Six steel blades of a robotic mower ride on this carrier at 3,000 rpm, either way round; 3,000 are needed a year. Heights count up from the blades' undersides. Each blade is 18 mm wide and 1 mm thick, runs from a radius of 82 to 125 mm, and has a 4.5 mm hole at 88 mm and a 3.2 mm hole at 100 mm. A ring under the blades, from 80 to 107 mm, has matching holes. The drive hub's face is at 16 mm: 42 mm across, with a 10 mm pilot and four M4 threads on a 14 mm radius, and a plate 40 mm across and 2 mm thick clamps from below. Each blade pulls outward with about 50 N, and the motor peaks at 0.7 N m. Stones and wet grass are normal, and staff change the blades often.

At 34 m/s the rim's own hoop stress is only density times speed squared, about 1.5 MPa, so plastic is enough. PA6-GF30 is tough against stones and can be moulded with every seat in place.

The disc is 214 mm across and 3 mm thick. It is dished: the middle meets the hub at 16 mm, and the rim lies flat on the blades. Plate, screws and the collar round them then stay at least 7 mm above the blades and don't drag on the cut grass.

Each blade has a moulded 3 mm peg at a radius of 100 mm, which reaches through it into the ring. If the screw clamped nothing, 50 N would shear the peg at 7 MPa. Six bosses at 88 mm hold M4 inserts, since threads in plastic would wear with the blade changes. The mould needs only two halves.

The part in OpenSCAD (millimetres):

```openscad
// Disc.

$fn = 96;

WALL = 3;
DRAFT = 1;
CLEAR_4 = 4.5;
DISC_R = 107;
DISC_RISE = 13;
BLADES = 6;
BLADE_T = 1;
BLADE_SCREW_R = 88;
BLADE_PEG_R = 100;
HUB_Z = DISC_RISE + WALL;
HUB_BOLT_R = 14;
HUB_TURN = 20;

module polar(r, count, turn = 0) {
    for (k = [0 : count - 1])
        rotate([0, 0, turn + 360 * k / count])
            translate([r, 0, 0])
                children();
}

// A round boss of diameter d at z1, which widens toward z0.
module post(z0, z1, d, draft = DRAFT) {
    length = z1 - z0;
    translate([0, 0, z0])
        cylinder(h = length, r1 = d / 2 + length * tan(draft), r2 = d / 2);
}

t = BLADE_T;

difference() {
    union() {
        rotate_extrude($fn = 360)
            polygon([
                [5.1, DISC_RISE],
                [21, DISC_RISE],
                [21.3, DISC_RISE - 5],
                [24, DISC_RISE - 5],
                [24.5, DISC_RISE],
                [52, DISC_RISE],
                [80, t],
                [DISC_R, t],
                [DISC_R - 0.1, t + WALL],
                [80.6, t + WALL],
                [52.6, HUB_Z],
                [5.1, HUB_Z]
            ]);
        polar(BLADE_SCREW_R, BLADES) post(t + 1, t + 7.5, 9.5);
        polar(BLADE_PEG_R, BLADES) post(-2, t + 1, 3, 0);
    }
    polar(BLADE_SCREW_R, BLADES) post(0, t + 9, 5, 0);
    polar(HUB_BOLT_R, 4, HUB_TURN) post(0, HUB_Z + 1, CLEAR_4, 0);
}
```
